Job: mount a servo motor on its machine and hold the shaft's locating bearing. Depths run rearward from the mounting face.
- Machine: flange 180 mm square, pilot 114.3 mm by 3.2 proud, four 13.5 mm holes on a 200 mm circle.
- Bearing 45 x 85 x 19, from 11 to 30. It carries 2,810 N radially and 490 N either way along the shaft, and runs up to 60 K above the cold state.
- Seal retainer in front of it: 105 mm across, needs a floor at depth 5, four M5 screws on a 94 mm circle. Its spigot, with an O-ring, sits in the bearing's bore down to depth 11.
- Motor frame: face at 18, bore 157 mm, joint sealed; four M10 screws at radius 91.5, put in from the front, heads below the mounting face; a 5 mm dowel.
- The winding's end turns have noses rounded to radius 8 about a circle of radius 62.5 at depth 24, so they reach forward to depth 16. Behind the noses the winding's inner side narrows to radius 52.3 at depth 32 and 51.4 at depth 36; keep 3 mm from all of it.
- Rotor: a ring 92 mm across turns behind the hub, its front face at depth 35.
- Peak torque 45.1 N m. 6,000 a year.

The bearing decides the material. An aluminium bore would outgrow the steel ring by 85 × 11.7e-6 × 60 = 0.06 mm and let it turn; cast iron grows with it. The shape has a deep middle and pockets, so it is sand cast with one core and then turned from both sides.

The bearing seat runs from the retainer's floor to a shoulder at 30, which takes the rearward thrust. Behind it the hub ends at 33.5, which is 1.5 mm short of the rotor's ring. Round the hub the casting is hollowed to a depth of 12.5, which leaves 3.5 mm to the winding's noses. Left as cast, the hub's rear end would miss the 3 mm: near depth 32 its outside, at radius 49.7, would come within about 2.5 mm of the winding's inner side. So the hub's outside is turned to 98 mm diameter from depth 25 to its end, with a 2 mm chamfer there; that leaves about 3.2 mm to the winding, and 6.5 mm of iron round the bearing. Pockets between eight ribs go on to 8.5 and save iron.

The spigot is 156.97 mm, 0.03 mm under the frame's bore, because it centres the bearing; it has an O-ring groove. Counterbores 11 mm deep sink the 10 mm M10 heads. A shallow relief from 124 to 156 mm leaves the mounting face bearing on its inner and outer zones.

The part in CadQuery (millimetres):

```python
"""Front bracket."""

from math import cos, radians, sin, tan
import cadquery as cq

SLIP = 0.03  # off the diameter of a spigot that centres a bearing
IRON_GRIP = 0.01  # cast iron bears less hoop strain round a dowel
SEAT = 0.01  # off the diameter of the bearing's bore, for K7
LEAD_IN = 0.5
SAND_STOCK = 2.5
DRILL_POINT = 140
PITCH = {3: 0.5, 4: 0.7, 5: 0.8, 6: 1, 10: 1.5}
CLEARANCE = {3: 3.4, 4: 4.5, 5: 5.5, 10: 11}
GROOVE_W = 2.7
GROOVE_DEPTH = 1.5
FLANGE, FLANGE_CORNER, FLANGE_T, FLANGE_EDGE = 180, 29, 18, 0.8
MOUNT_R, MOUNT_HOLE = 100, 13.5
PILOT_R, PILOT_H = 114.29 / 2, 3.2
RELIEF_IN, RELIEF_OUT, RELIEF_DEPTH = 62, 78, 1
BOLT_R, BOLT_ANGLE, BOLT_BORE, BOLT_SINK = 91.5, 30, 18, 11
DOWEL, DOWEL_L, DOWEL_ANGLE, DOWEL_DEPTH = 5, 12, 240, 7
FRONT_PARTING, FRONT_WEB, FRONT_RIB, FRONT_HUB_END, FRONT_SPIGOT_L = 1.5, 8.5, 12.5, 33.5, 7
FRONT_HUB_R = 49  # turned behind the spigot's end, to stay 3 from the winding's inner side
FRONT_OD = 85
FRONT_W = 19
FRONT_BEARING_AT = 11
RETAINER_R = 52.5
RECESS_FLOOR = 5
RETAINER_SCREW_R = 47
RETAINER_TAPPED = 8.3
FRAME_BORE = 157


def polar(r, angle):
    return (r * cos(radians(angle)), r * sin(radians(angle)))


def circle_of(r, count, start=0):
    return [polar(r, start + 360 * k / count) for k in range(count)]


def outline(points):
    """A closed outline; a third number rounds that corner."""
    sketch = cq.Sketch().polygon([p[:2] for p in [*points, points[0]]])
    for p in points:
        if len(p) > 2:
            corner = cq.selectors.NearestToPointSelector((p[0], p[1], 0))
            sketch = sketch.reset().vertices(corner).fillet(p[2])
    return sketch.reset()


def turned(points):
    """A solid of revolution about z, from its section as (radius, z)."""
    return cq.Workplane("XZ").placeSketch(outline(points)).revolve(360, (0, 0), (0, 1))


def discs(r, places, height):
    return cq.Workplane("XY").pushPoints(places).circle(r).extrude(height)


def pilot_depth(size, tapped):
    """How deep a blind hole is drilled for that much thread."""
    return tapped + 1.6 * PITCH[size]


def blind_hole(d, depth, drill, drilled):
    """A drilled hole from z = 0 down, opened to d for its first depth."""
    point = drill / 2 / tan(radians(DRILL_POINT / 2))
    return turned([(0, 0), (0, -drilled - point), (drill / 2, -drilled), (drill / 2, -depth), (d / 2, -depth), (d / 2, 0)])


def tapped_hole(size, tapped):
    return blind_hole(size, tapped, size - PITCH[size], pilot_depth(size, tapped))


def dowel_hole(d, depth, grip):
    return blind_hole(d - grip, depth, d - 0.2, depth + 0.6)


MOUNT_HOLES = circle_of(MOUNT_R, 4, 45)
BOLTS = circle_of(BOLT_R, 4, BOLT_ANGLE)
DOWEL_PLACE = polar(BOLT_R, DOWEL_ANGLE)
RETAINER_SCREWS = circle_of(RETAINER_SCREW_R, 4, 45)
FRONT_SPIGOT_R, FRONT_SPIGOT_END = (FRAME_BORE - SLIP) / 2, FLANGE_T + FRONT_SPIGOT_L
FRONT_SHOULDER, RECESS_R = FRONT_BEARING_AT + FRONT_W, RETAINER_R + 0.5
FRONT_GROOVE_AT, FRONT_SEAT_R, FRONT_LIP_R = FLANGE_T + 2, (FRONT_OD - SEAT) / 2, 38

# Flange, drafted both ways from the parting plane
flange = cq.Sketch().rect(FLANGE, FLANGE).vertices().fillet(FLANGE_CORNER).reset()
parting = cq.Workplane("XY", origin=(0, 0, FRONT_PARTING))
bracket = (
    parting.placeSketch(flange).extrude(FLANGE_T - FRONT_PARTING, taper=1.2)
    .union(parting.placeSketch(flange).extrude(-FRONT_PARTING, taper=1.2))
    .faces("<Z").edges().chamfer(FLANGE_EDGE)
)

# Pilot, spigot with its groove, and hub
bracket = bracket.union(turned([
    (0, -PILOT_H),
    (PILOT_R - LEAD_IN, -PILOT_H),
    (PILOT_R, LEAD_IN - PILOT_H),
    (PILOT_R, FLANGE_T / 2),
    (FRONT_SPIGOT_R, FLANGE_T / 2),
    (FRONT_SPIGOT_R, FRONT_GROOVE_AT),
    (FRONT_SPIGOT_R - GROOVE_DEPTH, FRONT_GROOVE_AT),
    (FRONT_SPIGOT_R - GROOVE_DEPTH, FRONT_GROOVE_AT + GROOVE_W),
    (FRONT_SPIGOT_R, FRONT_GROOVE_AT + GROOVE_W),
    (FRONT_SPIGOT_R, FRONT_SPIGOT_END - 1),
    (FRONT_SPIGOT_R - 1, FRONT_SPIGOT_END),
    (FRONT_HUB_R, FRONT_SPIGOT_END),
    (FRONT_HUB_R, FRONT_HUB_END - 2),
    (FRONT_HUB_R - 2, FRONT_HUB_END),
    (0, FRONT_HUB_END),
]))

# Relief in the mounting face
bracket = bracket.cut(turned([
    (RELIEF_OUT + 0.5, -SAND_STOCK - 0.1),
    (RELIEF_OUT - 0.2, RELIEF_DEPTH, 0.4),
    (RELIEF_IN + 0.2, RELIEF_DEPTH, 0.4),
    (RELIEF_IN - 0.5, -SAND_STOCK - 0.1),
]))

# Room for the end turns, and pockets between eight ribs
bracket = bracket.cut(turned([
    (50.4, FRONT_SPIGOT_END + SAND_STOCK),
    (52.5, FRONT_RIB, 2.5),
    (73.6, FRONT_RIB, 2),
    (74, FRONT_SPIGOT_END + SAND_STOCK),
]))
sector = (
    cq.Sketch()
    .circle(70.6)
    .circle(55.8, mode="s")
    .polygon([(0, 0), polar(2 * 70.6, 2.5), polar(2 * 70.6, 42.5), (0, 0)], mode="i")
    .vertices().fillet(4)
    .reset()
)
pocket = (
    cq.Workplane("XY", origin=(0, 0, FRONT_RIB))
    .placeSketch(sector)
    .extrude(FRONT_WEB - FRONT_RIB, taper=3)
    .faces("<Z").edges().fillet(2.5)
)
for k in range(8):
    bracket = bracket.cut(pocket.rotate((0, 0, 0), (0, 0, 1), 45 * k))

# Retainer's recess and the bearing's seat
bracket = bracket.cut(turned([
    (0, -10),
    (RECESS_R, -10),
    (RECESS_R, RECESS_FLOOR),
    (FRONT_SEAT_R + LEAD_IN, RECESS_FLOOR),
    (FRONT_SEAT_R, RECESS_FLOOR + LEAD_IN),
    (FRONT_SEAT_R, FRONT_SHOULDER),
    (FRONT_LIP_R, FRONT_SHOULDER),
    (FRONT_LIP_R, FRONT_HUB_END + 1),
    (0, FRONT_HUB_END + 1),
]))

# Holes
bracket = (
    bracket
    .cut(discs(MOUNT_HOLE / 2, MOUNT_HOLES, FLANGE_T))
    .cut(discs(CLEARANCE[10] / 2, BOLTS, FLANGE_T))
    .cut(discs(BOLT_BORE / 2, BOLTS, BOLT_SINK))
)
retainer_hole = tapped_hole(5, RETAINER_TAPPED).rotate((0, 0, 0), (1, 0, 0), 180)
for x, y in RETAINER_SCREWS:
    bracket = bracket.cut(retainer_hole.translate((x, y, RECESS_FLOOR)))
bracket = bracket.cut(dowel_hole(DOWEL, DOWEL_L - DOWEL_DEPTH, IRON_GRIP).translate((*DOWEL_PLACE, FLANGE_T)))

result = bracket
```
